- One piece must serve in two places on a toy robot with a wooden strip, 20 mm wide, as its body.
- As rear bearing, it is glued under the strip. Datum: the strip's underside. It carries a 1.9 mm steel axle, square across the strip, 16 mm below the datum; the floor is 30 mm below.
- Collars on the axle face each other 11 mm apart, with the block between them. It needs some side play.
- As head, it is glued flat on top of the strip. A pipe cleaner with a soft pile on a thin twisted wire is threaded across it.
- Load: about 0.6 N of weight, and sideways knocks of 5 N at the axle.
- Slow turning, no oil, dry rooms.
- 100,000 a year.

Both jobs need a small glued block with one cross hole, so a single drilled piece covers them. It is cut from 10 mm square pine bar and drilled in a jig.

The 10 mm width leaves 0.5 mm to each collar. The hole is 4 mm from one end of a 20 mm length, which puts the axle 16 mm below the strip and leaves 2.75 mm of wood under the hole.

The hole is 2.5 mm. The axle has 0.6 mm of play and turns freely without reaming, and the pipe cleaner's pile squeezes through. One mouth has a light countersink, 3.1 mm across.

Upright, the block is glued on end grain, the weaker face. A 5 N knock gives 5 × 16 = 80 N mm on 167 mm³, or 0.5 MPa, which white glue should bear.

The part in CadQuery (millimetres):

```python
"""Block. Lies flat as the head, and hangs upright as the rear axle's bearing.

Drawn flat, with x along its length. Upright, the end at x = 20 is glued to the strip's underside.
"""

import cadquery as cq

BLOCK_L, BLOCK_W, BLOCK_HOLE_AT = 20, 10, 4
BLOCK_HOLE, BLOCK_SINK = 2.5, 3.1

block = (
    cq.Workplane("XY")
    .box(BLOCK_L, BLOCK_W, BLOCK_W, centered=(False, True, True))
    .faces("<Y")
    .workplane(origin=(BLOCK_HOLE_AT, 0, 0))
    .cskHole(BLOCK_HOLE, BLOCK_SINK, 90)
)

result = block
```
